Each flipper of a tracked robot has a plate on its outer side that carries the arm's torque from the pivot to the tip. Four per robot, 240 a year. Datum: the pivot, x toward the tip.

At the pivot a steel flange drives the plate through a 34 mm square boss, whose corners are turned to 44 mm diameter, and four M6 screws on a 57 mm circle. The screws come from outside, and there is no access for nuts. Two bridges to the inner plate take M6 bolts at x 186 and 228, y ±17. The tip idler's M8 bolt sits at x 315 and must slide at least 15 mm either way to tension the track.

The plate must stay inside the track's inner face, which runs 104 mm round the pivot and 47 mm round the idler. The worst torque is 500 N m, all on one flipper. It scrapes along walls and stair edges.

The torque enters through a small square, and that settles the thickness. The boss's flats bear over 14 mm either side of their middle, so the peak pressure is 3T / (4 t a²). In 6 mm plate this is about 320 MPa, under the 355 MPa yield of S355. In 5 mm it would be over 380.

The part is flat, so laser cutting gives the outline and all its openings. The square is 34.25 mm, for a close fit on the boss, and the four holes round it are tapped M6 in the plate itself.

The outline tapers from a 76 mm radius at the pivot to 52 mm across at the tip, well inside the track, so the rubber meets the ground first. A 50 x 8.5 mm slot lets the idler move about 25 mm in and 17 mm out. Two V-shaped slots, 7.5 mm wide, cross the arm; beside the first, bending reaches only about 25 MPa. The plate is powder coated with the square and the four tapped holes masked: a coat of 0.06 to 0.1 mm on each face would take up about half or more of the boss's 0.25 mm play, and clog the threads.

CAD program (build123d, mm):

```python
"""Outer plate."""

import math
from build123d import *

CLEAR = {3: 3.4, 4: 4.5, 5: 5.5, 6: 6.6, 8: 9}  # clearance holes
PLATE_T = 6
PLATE_R = 76
PLATE_SHOULDER, PLATE_NECK, PLATE_TIP, PLATE_TIP_R = (266, 44), (278, 33), (348, 26), 8
CHEVRONS, CHEVRON_W = ((114, 37), (166, 33)), 7.5  # (point, half span)
SLOT_X, SLOT_L, SLOT_W = 311, 50, 8.5
BRIDGES_X = (186, 228)
BRIDGE_SCREWS = 34
FLANGE_CIRCLE = 57
FLANGE_SCREW = 6
BOSS_FLATS = 34
BOSS_PLAY = 0.25


def polar(r, degrees):
    return r * math.cos(math.radians(degrees)), r * math.sin(math.radians(degrees))


def plate_outline():
    """What both flipper plates share: outline, chevrons, bridge holes and tension slot."""
    tangent = polar(PLATE_R, math.degrees(math.atan2(*PLATE_SHOULDER[::-1]) + math.acos(PLATE_R / math.hypot(*PLATE_SHOULDER))))
    edge, k = [tangent, PLATE_SHOULDER, PLATE_NECK, PLATE_TIP], CHEVRON_W / math.sqrt(2)
    with BuildSketch(mode=Mode.PRIVATE) as flat:
        with BuildLine():
            Polyline(*edge, *[(x, -y) for x, y in edge[::-1]])
            ThreePointArc(tangent, (-PLATE_R, 0), (tangent[0], -tangent[1]))
        make_face()
        fillet(flat.vertices().group_by(Axis.X)[-1], PLATE_TIP_R)
        for point, half in CHEVRONS:
            arm = [(point - half, half), (point - half - k, half - k)]
            Polygon((point, 0), *arm, (point - 2 * k, 0), *[(x, -y) for x, y in arm[::-1]], align=None, mode=Mode.SUBTRACT)
        with Locations(*[(x, side * BRIDGE_SCREWS / 2) for x in BRIDGES_X for side in (-1, 1)]):
            Circle(CLEAR[6] / 2, mode=Mode.SUBTRACT)
        with Locations((SLOT_X, 0)):
            SlotOverall(SLOT_L, SLOT_W, mode=Mode.SUBTRACT)
    return flat.sketch


with BuildPart() as plate:
    extrude(plate_outline(), PLATE_T, dir=(0, 0, 1))
    with BuildSketch():
        RectangleRounded(BOSS_FLATS + BOSS_PLAY, BOSS_FLATS + BOSS_PLAY, 2)
    extrude(amount=PLATE_T, mode=Mode.SUBTRACT)
    with PolarLocations(FLANGE_CIRCLE / 2, 4):
        Hole(FLANGE_SCREW / 2)

result = plate.part
```
